This gear links two gears that share a neighbouring pin in a micro servo. Heights are from the underside of its wheel.

- Own pin: 0.84 mm. It stands in a fixed boss, 3 mm across, that rises to z 1.3 inside the gear; a 0.1 mm washer on the boss carries the gear.
- Input: 11-tooth pinion, module 0.2, 20 degrees, shift +0.4, 4.8 mm away, toothed from z -0.7 to 0.8.
- Output: 37-tooth wheel, module 0.2, shift -0.4, also 4.8 mm away, z 3.3 to 4.7. Below it, from z 0.9, hangs a pinion 4.1 mm across.
- Fixed floor at z -0.15, fixed ceiling at z 4.95.
- Stall 0.043 N·m; full speed 2,020 rpm; greased.
- Needed: 10,000 a year.

Input and output lie more than 2 mm apart in height, and a fixed boss stands where the gear's middle would be. So the gear has a 37-tooth wheel at the bottom, a plain hub, and an 11-tooth pinion on top.

The hollow is 3.5 mm wide and 1.4 mm deep, 0.25 mm clear of the boss all round. The hub is 4.6 mm across: 0.55 mm of wall round the hollow, and 0.4 mm clear of the pinion beside it. It ends at z 3.0, under the output wheel.

The upper pinion carries 0.043 / 0.0011 = 39 N on a 1.4 mm face, about 460 MPa at the root with a form factor of 0.3. That needs case-hardened steel. Metal injection moulding forms both sets of teeth and the hollow in one piece of 16MnCr5; the 0.85 mm bore is drilled and broached before hardening. Its chamfer, at the hollow's end, finds the pin.

The model, in FreeCAD:

```python
"""Second gear."""

import math
import FreeCAD as App
import Part
from FreeCAD import Vector

PIN_LEAD_IN = 0.15


class Gear:
    """Involute teeth; shift, addendum, thinning and the generating rack's tip radius are in modules."""

    def __init__(self, module, teeth, shift, addendum=1, thinning=0.06, root_fillet=0.38, pressure_angle=20):
        self.module = module
        self.teeth = teeth
        self.shift = shift
        self.addendum = addendum
        self.thinning = thinning
        self.root_fillet = root_fillet
        self.pressure_angle = pressure_angle

    @property
    def pitch_r(self):
        return self.module * self.teeth / 2

    @property
    def tip_r(self):
        return self.pitch_r + self.module * (self.addendum + self.shift)

    @property
    def root_r(self):
        return self.pitch_r - self.module * (1.25 - self.shift)


SHIFT, TOPPED = 0.4, 0.95  # keep eleven teeth free of undercut, and leave their tips a land
FINE_PINION, FINE_WHEEL = Gear(0.2, 11, SHIFT, TOPPED), Gear(0.2, 37, -SHIFT)  # second and third mesh
OUTER_BORE_D = 0.85
GEAR_NOSE_D, GEAR_NOSE_L = 1.8, 0.1  # plain collar on the end of each fine pinion
GEAR_2_L = 4.8
WHEEL_2_W = 0.7
GEAR_2_HUB_D, GEAR_2_HUB_L = 4.6, 2.3  # lifts the second pinion to the third wheel
GEAR_2_HOLLOW_D, GEAR_2_HOLLOW_L = 3.5, 1.4  # goes over the outer pin's boss


def tooth_side(gear):
    """Root fillet and flank as a rack with rounded tips generates them: (radius, degrees from the tooth's middle) from the root up."""
    angle, r, tip_round = math.radians(gear.pressure_angle), gear.pitch_r, gear.root_fillet * gear.module
    half = gear.module * (math.pi / 2 + 2 * gear.shift * math.tan(angle) - gear.thinning) / 2

    def cut_by(along, height, normal):
        """A point of the rack cuts when its normal passes through the pitch point."""
        lead = height / math.tan(normal)
        return math.hypot(r + height, lead), math.degrees((along - lead) / r + math.atan2(lead, r + height))

    centre_height = gear.root_r - r + tip_round
    centre_along = half - centre_height * math.tan(angle) + tip_round / math.cos(angle)
    normals = [math.pi / 2 - share * (math.pi / 2 - angle) for share in (0, 0.75)]
    root = [cut_by(centre_along - tip_round * math.cos(n), centre_height - tip_round * math.sin(n), n) for n in normals]
    low = centre_height - tip_round * math.sin(angle)
    high = (math.sqrt(gear.tip_r**2 - (r * math.cos(angle)) ** 2) - r * math.sin(angle)) * math.sin(angle)
    heights = [low + (high - low) * (k / 4) ** 0.75 for k in range(5)]
    flank = [cut_by(half - height * math.tan(angle), height, angle) for height in heights]
    return root + flank if tip_round else flank


def gear_outline(gear):
    """Involute teeth, the first one on +x. As in the mould's wire-cut cavity, arcs join the points."""
    side = tooth_side(gear)
    step, foot, tip = 360 / gear.teeth, side[0], side[-1]
    polar = lambda r, a: Vector(r * math.cos(math.radians(a)), r * math.sin(math.radians(a)), 0)
    points = []
    for at in (k * step for k in range(gear.teeth)):
        points += [polar(r, at - a) for r, a in side]
        points.append(polar(tip[0], at))  # middle of the tip
        points += [polar(r, at + a) for r, a in reversed(side)]
        points.append(polar(foot[0], at + step / 2))  # middle of the gap
    points.append(points[0])
    arcs = [Part.Arc(*points[k:k + 3]).toShape() for k in range(0, len(points) - 1, 2)]
    return Part.Face(Part.Wire(arcs))


def wheel_and_pinion(wheel, width, pinion, length, nose=0):
    """Both in one. Origin: the back of the wheel."""
    gear = gear_outline(wheel).extrude(Vector(0, 0, width))
    gear = gear.fuse(gear_outline(pinion).extrude(Vector(0, 0, length - nose)))
    if nose:
        gear = gear.fuse(Part.makeCylinder(GEAR_NOSE_D / 2, nose, Vector(0, 0, length - nose)))
    return gear.removeSplitter()


gear = wheel_and_pinion(FINE_WHEEL, WHEEL_2_W, FINE_PINION, GEAR_2_L, GEAR_NOSE_L)
gear = gear.fuse(Part.makeCylinder(GEAR_2_HUB_D / 2, WHEEL_2_W + GEAR_2_HUB_L)).removeSplitter()
gear = gear.cut(Part.makeCylinder(GEAR_2_HOLLOW_D / 2, GEAR_2_HOLLOW_L))
gear = gear.cut(Part.makeCylinder(OUTER_BORE_D / 2, GEAR_2_L))
gear = gear.cut(Part.makeCone(OUTER_BORE_D / 2 + PIN_LEAD_IN, OUTER_BORE_D / 2, PIN_LEAD_IN, Vector(0, 0, GEAR_2_HOLLOW_L)))

result = gear.removeSplitter()
Part.show(result)
```
